The canopy is the top cover of a folding camera drone, from the nose to a narrow tail. It must come off by hand for service. Datum: centreline x = 0, y aft, z up from the floor, in mm.

- Inside, cooling fins reach z = 43.8 for |x| up to 10.6 and y from -2.5 to 21.
- The front arms turn under its sides about (±27.5, -58); their roots reach z = 30.3.
- The front propellers sweep 67.5 round (±81, -70). Their underside passes at z = 45.5 over its sides and rises to 47 nearest the centreline.
- Folded, the front motors, 9 in radius, stand beside its waist at (±34, -4). Their propellers then lie forward over its shoulders, with the underside down to z = 43.9 near (±30, -27).
- The nose leans 13 degrees forward as it rises. It needs a window for a sensor bezel, 47.6 x 9.2 centred at z = 31.4. The bezel is taped in after the cover is on, and comes out before it. Below that it needs a mouth for the camera, half width 20.9 at z = 29 and 23.7 at z = 5.
- Catches: a wall on the shell below, lower edge at z = 39.2, inner face 2.4 inside the line from (±24.6, -8.2) to (±14.2, 60.3). It can be gripped at y = -2 and 44.
- Handling loads only; 500,000 a year.

A thin, light cover with snap hooks suits moulded PC-ABS, with a 1.2 mm wall.

The crown peaks at z = 46.5, near y = 10, which leaves about 1 mm over the fins. It falls toward the sides and nose, so it stays some 3 mm under the turning propellers and about 1.3 mm under the folded ones. The body is 66 mm wide at the shoulders. Its side edge lies at z = 30.8, 0.5 mm above the arms' roots, and behind the arms it steps up to 37. Two cheeks run down beside the camera's mouth.

The nose overhangs as it rises, so a mould that opened straight up would trap it. All sections therefore lean by the same 13 degrees, and the part is drawn along that lean.

Four hooks reach down inside the shell's wall. Their barbs catch 0.4 mm under its edge. The barbs' upper faces slope from the leg through z = 39.2 at the wall down to 38.6 at the tip, so lifting the cover pushes the hooks inward; faces square to the pull would never let go. The slope starts at the leg itself, because a flat ledge there could catch the wall when the cover sits off centre.

The hooks' legs are 0.7 mm thick at the root and thinner toward the barb. The front ones are the shorter, 4.3 mm from the root to the barb's tip: bent by 0.4 mm they strain at most 1.5 x 0.7 x 0.4 / 4.3² = 2.3%, where PC-ABS bears about 2.5%. Legs of 1.3 mm would strain 4.2%. With a modulus of 2300 MPa and a width of 5.6 mm, a front leg presses on the wall with 2300 x 5.6 x 0.7³ x 0.4 / (4 x 4.3³) = 5.6 N. At a friction of 0.3 the slope turns that into a pull of 5.6 x (0.67 + 0.3) / (1 - 0.67 x 0.3) = 6.8 N, so all four hooks let go at less than 30 N, which a hand can pull. The window and the barbs need slides.

The part in FreeCAD (millimetres):

```python
"""Canopy."""

import math
import FreeCAD as App
import Part
from FreeCAD import Vector

WALL = 1.2
LEAN, LEAN_Z = 13, 34
CANOPY_ROWS = [(-85.5, 11.5, 36.4), (-82, 18.2, 37.9), (-78, 23.4, 39.2), (-73, 27.6, 40.5), (-67, 30.7, 41.8), (-60, 32.4, 43), (-50, 33, 44.2),
               (-35, 33, 45.4), (-15, 33, 46.2), (10, 33, 46.5), (40, 33, 46.3), (70, 33, 45.5)]
CANOPY_SAG, SHOULDER_R = 0.0036, 4
CANOPY_WAIST, CANOPY_TAIL = (24.6, -8.2), (14.2, 60.3)
CANOPY_PLAN = [(0, -85.2, 70), (19, -82.9, 8), (36, -70), (36, -22.5), (*CANOPY_WAIST, 6), (*CANOPY_TAIL, 4.5), (0, 61.9, 70)]
SKIRT_PROFILE = [(80, 37), (-18.2, 37), (-21.5, 30.8, 4), (-56, 30.8, 40), (-70.2, 32.2, 1.5), (-66.2, 9, 2), (-95, 9), (-95, -5), (80, -5)]
HOOK_YS, HOOK_Z, HOOK_TIP, BARB = (-2, 44), 39.2, 37, 0.4
VISOR_X = 23.8
VISOR_Z = 31.4
VISOR_R = 4.6
MOUTH = [(20.9, 29), (23.7, 5), (23.7, -5)]


def frame(origin, x_dir, z_dir):
    """The placement of a sketch plane."""
    return App.Placement(origin, App.Rotation(x_dir, z_dir.cross(x_dir), z_dir, "ZXY"))


SIDE = frame(Vector(0, 0, 0), Vector(0, 1, 0), Vector(1, 0, 0))  # sketches in (y, z), depth along x
AHEAD = frame(Vector(0, 0, 0), Vector(1, 0, 0), Vector(0, -1, 0))  # sketches in (x, z), depth along -y


def tan(angle):
    return math.tan(math.radians(angle))


def rect(x0, x1, y0, y1, r=0):
    return [(x0, y0, r), (x1, y0, r), (x1, y1, r), (x0, y1, r)]


def both(half):
    """Points with their mirror images across x = 0."""
    return [*half, *((-p[0], *p[1:]) for p in reversed(half) if p[0])]


def between(rows, x):
    """The value at x in rows of (x, value)."""
    (a, u), (b, v) = next(((p, q) for p, q in zip(rows, rows[1:]) if x <= q[0]), rows[-2:])
    return u + (v - u) * (x - a) / (b - a)


def even(rows, count):
    """Rows at even steps, on curves through the given ones that never overshoot them."""
    steps = [math.dist(a, b) for a, b in zip(rows, rows[1:])]
    rates = [[(v - u) / h for u, v in zip(a, b)] for a, b, h in zip(rows, rows[1:], steps)]
    slopes = [rates[0], *([2 * p * q / (p + q) if p * q > 0 else 0 for p, q in zip(a, b)] for a, b in zip(rates, rates[1:])), rates[-1]]
    out = []
    for i in range(count):
        s, k = i * sum(steps) / (count - 1), 0
        while k < len(steps) - 1 and s > steps[k]:
            s, k = s - steps[k], k + 1
        t, h = s / steps[k], steps[k]
        out.append([(1 + 2 * t) * (1 - t) ** 2 * a + t * (1 - t) ** 2 * h * p + t * t * (3 - 2 * t) * b + t * t * (t - 1) * h * q
                    for a, b, p, q in zip(rows[k], rows[k + 1], slopes[k], slopes[k + 1])])
    return out


def outline(points, plane, depth=0):
    """A wire: the polygon through (x, y, corner radius)."""
    spots = [Vector(p[0], p[1], 0) for p in points]
    after = spots[1:] + spots[:1]
    ways = [(b - a).normalize() for a, b in zip(spots, after)]
    corners = []
    for point, spot, come, go in zip(points, spots, ways[-1:] + ways, ways):
        if len(point) > 2 and point[2]:
            r = point[2]
            turn = math.atan2(come.cross(go).z, come.dot(go))
            reach = r * math.tan(abs(turn) / 2)
            corner = [spot - come * reach, spot + (go - come).normalize() * (r * (1 / math.cos(turn / 2) - 1)), spot + go * reach]
        else:
            corner = [spot]
        corners.append([plane.multVec(p + Vector(0, 0, depth)) for p in corner])
    edges = []
    for corner, following in zip(corners, corners[1:] + corners[:1]):
        if len(corner) > 1:
            edges.append(Part.Arc(*corner).toShape())
        edges.append(Part.LineSegment(corner[-1], following[0]).toShape())
    return Part.Wire(edges)


def block(points, start, end, plane):
    """The polygon extruded from start to end."""
    base = Part.Face(outline(points, plane, start))
    return base.extrude(plane.Rotation.multVec(Vector(0, 0, end - start)))


PULL = Vector(0, -tan(LEAN), 1).normalize()
LEANING = frame(Vector(0, 0, 0), Vector(1, 0, 0), PULL)


def line(a, b):
    return Part.LineSegment(a, b).toShape()


def bezier(*poles):
    curve = Part.BezierCurve()
    curve.setPoles(list(poles))
    return curve.toShape()


def canopy_body(wall=0):
    """The canopy's outer form, or what lies a wall further in."""
    sections, rows = [], even(CANOPY_ROWS, 24)
    for k, (y, half, top) in enumerate(rows):
        a, b = rows[max(k - 1, 0)], rows[min(k + 1, len(rows) - 1)]
        half, top = half - wall * math.hypot(1, (b[1] - a[1]) / (b[0] - a[0])), top - wall * 1.03
        r = SHOULDER_R - 0.6 * wall
        edge = half - r - 0.3
        low, slope = top - CANOPY_SAG * edge ** 2, 2 * CANOPY_SAG * edge
        at = lambda x, z: Vector(x, y - (z - LEAN_Z) * tan(LEAN), z)
        side = [(edge, low), (half - 0.4, low - slope * r), (half - 0.1, low - slope * r - r), (half + 0.5, 3 - wall)]
        left, right = [at(*p) for p in side], [at(-x, z) for x, z in side]
        sections.append(Part.Wire([line(left[3], left[2]), bezier(*left[2::-1]), bezier(left[0], at(0, 2 * top - low), right[0]),
                                   bezier(*right[:3]), line(right[2], right[3]), line(right[3], left[3])]))
    return Part.makeLoft(sections, True, False, False, 8)


def canopy_x(y):
    return between([CANOPY_WAIST[::-1], CANOPY_TAIL[::-1]], y)


PLINTH_IN, PLINTH_WALL = 1.3, 1.1
VISOR = rect(-VISOR_X, VISOR_X, VISOR_Z - VISOR_R, VISOR_Z + VISOR_R, VISOR_R - 0.1)


def hook_plane(y):
    """Across the canopy's edge at y: x outward from 0.1 inside the inner face of the shell's wall (the plinth), y up."""
    out = Vector(CANOPY_TAIL[1] - CANOPY_WAIST[1], CANOPY_WAIST[0] - CANOPY_TAIL[0], 0).normalize()
    return frame(Vector(canopy_x(y), y, 0) - out * (PLINTH_IN + PLINTH_WALL + 0.1), out, out.cross(Vector(0, 0, 1)))


def leaning_plan(points, z):
    """A plan drawn at height z, as the canopy's mould sees it."""
    to_local = LEANING.inverse()
    plan = []
    for p in points:
        spot = to_local.multVec(Vector(p[0], p[1], z(p[1])))
        plan.append((spot.x, spot.y, *p[2:]))
    return plan


NOSE_SLIDE = frame(Vector(0, -76.5, VISOR_Z), Vector(1, 0, 0), Vector(0, -1, -tan(LEAN)).normalize())


def visor_opening():
    """The openings for the bezel and, under it, the gimbal."""
    return [block(VISOR, 70, 110, AHEAD), block(both(MOUTH), 62, 110, AHEAD),
            block(rect(0.05 - VISOR_X, VISOR_X - 0.05, -VISOR_R, VISOR_R - 1.5, VISOR_R - 0.8), -0.6, 35, NOSE_SLIDE)]


def hook_root(y):
    """Height of the canopy's underside at its edge beside a hook."""
    return between([row[::2] for row in CANOPY_ROWS], y) - CANOPY_SAG * canopy_x(y - 3) ** 2 - WALL - 0.15


def make_canopy():
    parts = []
    for y in HOOK_YS:
        plane = hook_plane(y)
        x_dir = plane.Rotation.multVec(Vector(1, 0, 0))
        tip = frame(plane.Base + Vector(0, 0, HOOK_TIP), x_dir, Vector(0, 0, 1))
        root = frame(tip.Base + PULL * 10, x_dir, Vector(0, 0, 1))
        parts.append(Part.makeLoft([outline(rect(-0.55, -0.1, -2.4, 2.8), tip), outline(rect(-0.65, 0.2, -2.8, 3.2), root)], True, True))  # 0.7 thick where it springs from the cover
        # the barb's upper face slopes through the wall's lower edge, at x = 0.1, so that the cover lifts off by hand
        parts.append(block([(-0.4, HOOK_Z + 0.75), (BARB + 0.1, HOOK_Z - 0.6), (-0.4, HOOK_TIP + 0.1)], -1.6, 2, plane))
        parts.append(block(rect(-0.5, 4, hook_root(y), 47), -1.8, 3.6, plane))
    hooks = parts[0].multiFuse(parts[1:]).removeSplitter()
    hooks = hooks.common(canopy_body(WALL / 2))

    canopy = canopy_body().cut(canopy_body(WALL))
    canopy = canopy.cut(block(SKIRT_PROFILE, -40, 40, SIDE))
    for opening in visor_opening():
        canopy = canopy.cut(opening)
    canopy = canopy.multiFuse([hooks, hooks.mirror(Vector(0, 0, 0), Vector(1, 0, 0))]).removeSplitter()
    plan = leaning_plan(both(CANOPY_PLAN), lambda y: between([(-84, 36.5), (-22, 39), (-8, 43.5), (60, 45)], y))
    return canopy.common(block(plan, -30, 90, LEANING))


result = make_canopy()
Part.show(result)
```
